- A spacer in a joint actuator: it sets how high the motor's cage stands over the base flange.
- Heights are from the output face, z = 0.
- The cage's skirt passes through it, 51.7 mm in diameter. The cage's shoulder, 52.5 mm across, rests on it at z 12.5.
- The flange's flat top is at z 9.8 and reaches well beyond the ring.
- Six posts and spacers stand on the flange round the ring, beside its outside. Their nearest sides are 26.55 mm from the axis.
- It carries only the light clamping of assembly; no torque passes through it.
- It stays in sight, between a black part and a plain metal one, and should stand out from both.
- Indoors, dry, warm to about 80 °C.
- 1,500 a year.

The height has to be exact: 12.5 − 9.8 = 2.7 mm, with two parallel faces. The bore and the outside have close neighbours, and need limits too. That is a simple turned ring, parted from 6061 tube or bar. Aluminium also takes a dyed anodic coat, and orange separates it from the black and plain parts beside it.

The bore is 51.74 mm, which leaves 0.02 mm a side, so the ring slides over the skirt by hand and still sits central. The outside is 53.0 mm. That makes the wall 0.63 mm and lets the ring stand 0.25 mm proud of the cage. It leaves 26.55 − 26.5 = 0.05 mm to the posts and spacers, which is too little. The limits, measured over the anodic coat, are ±0.02 mm for the height, +0.02/0 mm for the bore and 0/−0.1 mm for the outside. The ring can then shift by 0.03 mm at most on a 51.7 mm skirt. But a spacer can shift by 0.1 mm on its M2 screw, and a pressed post may well stand 0.05 mm out of place, so either can touch the ring and mar its coat. The outside must come down to 52.8 mm, with the same limits. That leaves 26.55 − 26.4 = 0.15 mm, against 0.03 + 0.1 = 0.13 mm at a spacer and 0.03 + 0.05 = 0.08 mm at a post. The wall is then 0.53 mm, and the ring still stands 0.15 mm proud of the cage. The upper edges are broken by 0.1 mm inside and 0.15 mm outside. The inner one keeps the ring off the corner under the cage's shoulder. The lower edges stay square on the flange.

The part in FreeCAD (millimetres):

```python
"""Large orange ring. Sets the cage's height over the flange."""

import FreeCAD as App
import Part
from FreeCAD import Vector

SLIP = 0.02  # slid on or bonded

# Base
flange_top = 9.8
# Cage and orange ring
cage_z, orange_r = 12.5, 26.5
skirt_r = 25.85

inner = skirt_r + SLIP
orange_ring_section = Part.makePolygon([
    Vector(inner, 0, cage_z - 0.1),
    Vector(inner + 0.1, 0, cage_z),
    Vector(orange_r - 0.15, 0, cage_z),
    Vector(orange_r, 0, cage_z - 0.15),
    Vector(orange_r, 0, flange_top),
    Vector(inner, 0, flange_top),
    Vector(inner, 0, cage_z - 0.1),
])
ring = Part.Face(orange_ring_section).revolve(Vector(0, 0, 0), Vector(0, 0, 1), 360)

result = ring
Part.show(result)
```
